- Two compression springs snap an earthing switch open or closed as they pass dead centre. This piece joins the upper end of each spring to a crank arm on the switch's shaft.
- Datum: the axis of the crank's pin, where it crosses the spring's axis.
- The pin is a shoulder screw, 10 mm in diameter and 6.5 mm long under a 16 mm head. The arm's face lies 3.1 mm beside the spring's axis.
- The arm turns 90° relative to the shaft's bearings. Its rounded end sweeps up to 16.5 mm round the datum.
- The spring is 34 mm outside and 22 mm inside, and ends 30 mm below the datum.
- A 16 mm guide rod inside the spring has a shoulder 54 mm below the datum, and an M12 thread 16 mm long above it.
- At dead centre the spring is 40 mm short of its free length: 40 x 26.5 N/mm = 1.06 kN.
- Condensation at times. 4,000 a year.

Nearly every surface here is round about the spring's axis, so the eye is turned from free-cutting steel bar. Only the two cheeks are milled, and the pin's hole is reamed. Zinc plating protects it.

- **Blade:** the 24 mm head is milled down to 6 mm thick, so it turns freely on the 6.5 mm shoulder, with the arm on one side and the screw's head on the other. The 10.1 mm hole sees 1,060 / (10 x 6) = 18 MPa.
- **Collar:** 34 mm across, as wide as the spring, and 6 mm thick. Its upper face lies 24 mm from the pin, so the arm's end passes it with 7.5 mm to spare.
- **Neck:** 21 mm in diameter, it centres the spring with 0.5 mm all round. Its end is chamfered to lead the spring on.
- **Thread:** M12, 19 mm deep. The rod's 16 mm thread can't reach the bottom, so its shoulder seats on the neck's end and keeps the rod in line.

The part in FreeCAD (millimetres):

```python
"""Toggle eye. The spring bears on its collar."""

import math
import FreeCAD as App
import Part
from FreeCAD import Vector

TOGGLE_NECK = 54
EYE_D = 24
EYE_L = 36
EYE_T = 6
SIDES = (-1, 1)
X, Z = Vector(1, 0, 0), Vector(0, 0, 1)
PITCH = {3: 0.5, 4: 0.7, 5: 0.8, 6: 1, 8: 1.25, 10: 1.5, 12: 1.75, 16: 2}
TAP_DRILL = {3: 2.5, 4: 3.3, 5: 4.2, 6: 5, 8: 6.8, 10: 8.5, 12: 10.2, 16: 14}


def block(x0, x1, y0, y1, z0, z1):
    corner = Vector(min(x0, x1), min(y0, y1), min(z0, z1))
    return Part.makeBox(abs(x1 - x0), abs(y1 - y0), abs(z1 - z0), corner)


def rod(axis, d, start, end):
    return Part.makeCylinder(d / 2, abs(end - start), axis * min(start, end), axis)


def blind_thread(axis, d, mouth, end):
    """A tapped hole, and two pitches of its core hole beyond."""
    core_end = end + math.copysign(2 * PITCH[d], end - mouth)
    return [rod(axis, d, mouth, end), rod(axis, TAP_DRILL[d], end, core_end)]


def turned(profile):
    """Revolves a profile of (radius, place along the axis)."""
    points = [Vector(radius, 0, z) for radius, z in profile]
    face = Part.Face(Part.makePolygon(points + points[:1]))
    return face.revolve(Vector(0, 0, 0), Z, 360)


r, collar = EYE_D / 2, EYE_D / 2 - EYE_L
eye = turned([(0, r), (r - 1, r), (r, r - 1), (r, collar), (17, collar), (17, collar - 6), (10.5, collar - 6), (10.5, 1 - TOGGLE_NECK), (9.5, -TOGGLE_NECK), (0, -TOGGLE_NECK)])
for s in SIDES:
    eye = eye.cut(block(s * EYE_T / 2, s * 2 * r, -2 * r, 2 * r, collar, 2 * r))
eye = eye.cut(rod(X, 10.1, -r, r))
for hole in blind_thread(Z, 12, -TOGGLE_NECK, 19 - TOGGLE_NECK):
    eye = eye.cut(hole)

result = eye.removeSplitter()
Part.show(result)
```
